Forty times a year we need the pivot that joins a plastic scissor link to its sliding carriage. Take the end face of the link's boss as datum. On one side the link offers a 5 mm blind hole, 29.5 mm deep, through a boss 21.4 mm long and on into a solid bar. On the other side an 8 mm bore bearing, 5 mm wide, lies against the boss; behind it is a slot 2.5 mm deep where a standard clip for a 5 mm groove, 0.7 mm thick, can be pushed on from the side. The carriage loads the bearing with up to 22 N across the axis and swings through 71°. The bearing must go on by hand, indoors.

The hard part is the long boss: the load acts about 24 mm from the solid bar. A 29 mm shank passes right through the boss and 7.6 mm into the bar. Even if the plastic boss carried nothing, 22 N × 24 mm on the 4.95 mm shank gives 44 MPa, which stainless 303 takes easily.

It is turned in one chucking. The shank is 0.05 mm under the hole for epoxy, and a groove near its end, 4.2 mm in diameter and 2 mm wide, gives the epoxy something to key into.

The journal is 7.98 mm, so the bearing slides on by hand. The clip groove starts at 5.1 mm and is 0.05 mm wider than the clip, which leaves up to 0.15 mm of end play. A 7 mm nose beyond it guides the bearing on and stops 7 mm from the shoulder, inside the slot.

CAD program (build123d, mm):

```python
"""Lower slider pin."""

from build123d import *

ARM = 18  # square section of the frame's arms; the rod that the carriage runs on lies half of it in from the frame's side
PIVOT_BLOCK = 34.5
EDGE = 0.4
SLIDER_BACK = 20.5  # from the rod to the face that takes the pivot bearing
BEARING_BORE = 8
BEARING_WIDTH = 5
JOURNAL_D = BEARING_BORE - 0.02  # f7: it slides in by hand, so no press goes through the balls
CLIP_GROOVE_D = 5
CLIP_THICKNESS = 0.7
PIN_END_PLAY = 0.1
PIN_GROOVE = CLIP_THICKNESS + 0.05
PIN_NOSE = 7  # from the shoulder to the tip
PIN_NOSE_D = 7  # a pilot for the bearing; in the slot, 12.2 wide, it leaves 2.6 x 1.7 on each side for a hook that draws the clip out
PIN_LEAD = 0.5
PIN_HOLE_D = 5
PIN_SHANK_D = PIN_HOLE_D - 0.05  # bonded with epoxy
PIN_KEY = (4.2, 2, 1.5)  # a groove in the shank that the epoxy keys into: diameter, width, distance from the end
INNER_SHANK = 24
SLIDER_FACE = ARM / 2 + SLIDER_BACK
SLIDER_REACH = PIVOT_BLOCK - SLIDER_FACE  # boss and shank are so much longer at a link's slider end
shank = INNER_SHANK + SLIDER_REACH

journal, groove, stem, nose, key = JOURNAL_D / 2, CLIP_GROOVE_D / 2, PIN_SHANK_D / 2, PIN_NOSE_D / 2, PIN_KEY[0] / 2
start, key_start = BEARING_WIDTH + PIN_END_PLAY, PIN_KEY[2] - shank
with BuildPart() as pin:
    with BuildSketch(Plane.XZ):
        Polygon(
            (0, -shank), (stem - EDGE, -shank), (stem, EDGE - shank), (stem, key_start), (key, key_start), (key, key_start + PIN_KEY[1]), (stem, key_start + PIN_KEY[1]), (stem, 0),
            (journal, 0), (journal, start - PIN_LEAD), (journal - PIN_LEAD, start), (groove, start), (groove, start + PIN_GROOVE),
            (nose, start + PIN_GROOVE), (nose, PIN_NOSE - PIN_LEAD), (nose - PIN_LEAD, PIN_NOSE), (0, PIN_NOSE), align=None)
    revolve(axis=Axis.Z)

result = pin.part
```
